Design the removable lid of a sealed, oil-filled transformer tank. It comes off only for repairs and must then seal again. We build 1,200 tanks a year, with one lid each.

Take x from the tank's centre and y backward from the front plate's outer face. The tank's mouth is 672 x 397 mm, with an 11 mm wide nitrile gasket round it. Outside the gasket stand 22 welded M8 studs on a rectangle from x = -353 to 353 and y = 22 to 453. Eight are evenly spaced along each long side and five along each short side, corners included. Beyond them lie 3.2 mm high strips that stop the gasket's squeeze. Their outer edges are at x = ±365, y = 10 and y = 465.

Two stiffening channels, 50 mm wide, are welded under the lid at x = ±120, running front to back. The pressure inside reaches 0.07 N/mm². The front plate's rear face is at y = 5, the tank's outside at x = ±370 and y = 470.

A flat plate is enough here, because the gasket, the stops and the stiffening channels already lie under it. I laser-cut it from 5 mm S235, with all 22 holes in the same cut.

The widest free strip runs from a channel's edge at x = 145 to the studs at x = 353, which is 208 mm. The channel holds its edge stiffly, but the studs let the plate tilt, so I count them as a hinge. The stress is then 0.75 x 0.07 x 208² / 5² = 91 MPa, about two fifths of the yield. The pressure also lifts the lid with 0.07 x 694 x 419 = 20 kN, or about 930 N on each stud.

The plate measures 736 x 458 mm. It covers the stop strips on all four sides, so the nuts draw it down level and can't crush the gasket. Its front edge lies at y = 10, which leaves 5 mm to the front plate. The other edges stay 2 mm inside the tank's outline.

The holes are 10 mm for M8 studs. That leaves 1 mm all round for the errors of 22 separately welded studs.

The part in CadQuery (millimetres):

```python
"""Lid."""

import cadquery as cq

TANK_W = 740
TANK_D = 470
PLATE_T = 5
WALL_T = 4
LID_T = 5
WALL_R = 8
FLANGE_W = 34
LID_FRONT = 10
LID_INSET = 2
LID_STUDS_X = 8
LID_STUDS_Y = 5
LID_HOLE = 10
TANK_Y = (PLATE_T + TANK_D) / 2

LID_STUDS = [((i / (LID_STUDS_X - 1) - 0.5) * (TANK_W - FLANGE_W), TANK_Y + (j / (LID_STUDS_Y - 1) - 0.5) * (TANK_D - PLATE_T - FLANGE_W))
             for j in range(LID_STUDS_Y) for i in range(LID_STUDS_X) if i in (0, LID_STUDS_X - 1) or j in (0, LID_STUDS_Y - 1)]

lid = (
    cq.Workplane("XY", origin=(0, LID_FRONT, 0))
    .box(TANK_W - 2 * LID_INSET, TANK_D - LID_INSET - LID_FRONT, LID_T, centered=(True, False, False))
    .edges("|Z and >Y")
    .fillet(WALL_R + WALL_T - LID_INSET)
    .faces(">Z")
    .workplane(origin=(0, 0, 0))
    .pushPoints(LID_STUDS)
    .hole(LID_HOLE)
)

result = lid
```
